Step dials, three switches and a temperature controller of a bench machine sit on this panel, which stands on a flat plastic deck behind a cover window 220 mm wide and 101 high. Its face leans back 8°, with its middle 63 mm above the deck; from there, x right and y up the face, it takes five potentiometers with M7 bushes at (21, 1), (56, 1), (91, 1), (21, −34) and (56, −34), rockers for 13 × 19.2 openings at (−9, 1), (−9, −34) and (91, −34), and the controller, 71 × 29, at (−61, 21). Fingers press with up to 30 N as high as 90 mm above the deck, where only screws from above can hold the panel, and as mains enter the machine, it needs an M4 earth connection, for whose nut the deck has a 9.9 mm hole, 70 mm left of the panel's middle and 10 mm behind it; 150 a year.

All the units clamp or snap into thin sheet, so the panel is one piece of 2 mm 5052, laser-cut with every opening and folded once. This alloy bends without cracking, and a new layout needs no tool.

The face is 230 mm wide and reaches 2 to 5 mm past the window at the top and sides, so no gap shows. Its lower edge is folded back into a foot about 24 mm deep. The angle between face and foot is 82°, so the face leans back 8° while the foot lies flat on the deck.

Two screw holes, 104 mm either side of the middle, put the screws near the ends of the foot, where they best resist twisting. The foot is held only there, so a finger's 30 N at the controller's left end bends mainly the 30 mm or so of foot around the nearer screw: 30 × 90 × 6 / (30 × 2²) = 135 MPa, still below the 190 MPa or so at which 5052-H32 yields.

A hole in the foot takes a pressed-in M4 nut for the earth screw. The nut's body hangs in the deck's hole, so the foot still lies flat. The panel is painted, but that seat stays bare for contact.

The model, in CadQuery:

```python
"""Right panel."""

import math
import cadquery as cq


def sin(degrees):
    return math.sin(math.radians(degrees))


def cos(degrees):
    return math.cos(math.radians(degrees))


CLEARANCE = {3.5: 3.9}
CLINCH = (5.4, 7.9, 2)  # self-clinching nut M4: shank, body, height
DECK_Z = 90  # top of the deck, above the bench
SHEET = 2
PANEL_LEAN, PANEL_Z = 8, 153
PANEL_SCREWS = [(u, 0) for u in (-104, 104)]
PANEL_EARTH_SCREWS = [(-70, 0)]
DIAL_PITCH = 35
POT_HOLE = 7.3
DIALS = [(21 + column * DIAL_PITCH, 1 - row * DIAL_PITCH) for column, row in ((0, 0), (1, 0), (2, 0), (0, 1), (1, 1))]
ROCKERS = [(-9, 1), (-9, -34), (91, -34)]
CONTROLLER = (-61, 21)
ROCKER_CUT, CONTROLLER_CUT = (13, 19.2), (71, 29)

s, c = sin(PANEL_LEAN), cos(PANEL_LEAN)
foot = (DECK_Z + SHEET / 2 - PANEL_Z + SHEET / 2 * s) / c

# the bent sheet: (y, z) corners on either side of its middle line
miter = SHEET / 2 * c / (1 - s)
outer, inner = (foot - miter, 0), (foot + miter, -SHEET)
end_y, end_z = foot + 24 * s, -SHEET / 2 - 24 * c
panel = (
    cq.Workplane("YZ")
    .polyline([
        (52.5, 0),
        outer,
        (end_y - SHEET / 2 * c, end_z - SHEET / 2 * s),
        (end_y + SHEET / 2 * c, end_z + SHEET / 2 * s),
        inner,
        (52.5, -SHEET),
    ])
    .close()
    .extrude(115, both=True)
)
panel = panel.edges("|X").edges(cq.selectors.NearestToPointSelector((0, *inner))).fillet(SHEET)
panel = panel.edges("|X").edges(cq.selectors.NearestToPointSelector((0, *outer))).fillet(2 * SHEET)

# dials, rockers and controller
panel = (
    panel.copyWorkplane(cq.Workplane("XY"))
    .pushPoints(DIALS).circle(POT_HOLE / 2).cutBlind(-SHEET)
    .pushPoints(ROCKERS).rect(*ROCKER_CUT).cutBlind(-SHEET)
    .pushPoints([CONTROLLER]).rect(*CONTROLLER_CUT).cutBlind(-SHEET)
)

# holes for the screws and the earth nut, square to the foot that lies on the deck
height = DECK_Z + SHEET - PANEL_Z
flange = cq.Plane(origin=(0, 10 * s + height * c, height * s - 10 * c), xDir=(1, 0, 0), normal=(0, c, s))
panel = panel.cut(
    cq.Workplane(flange).pushPoints(PANEL_SCREWS).circle(CLEARANCE[3.5] / 2).extrude(2 * SHEET, both=True)
)
panel = panel.cut(
    cq.Workplane(flange).pushPoints(PANEL_EARTH_SCREWS).circle(CLINCH[0] / 2).extrude(2 * SHEET, both=True)
)

result = panel
```
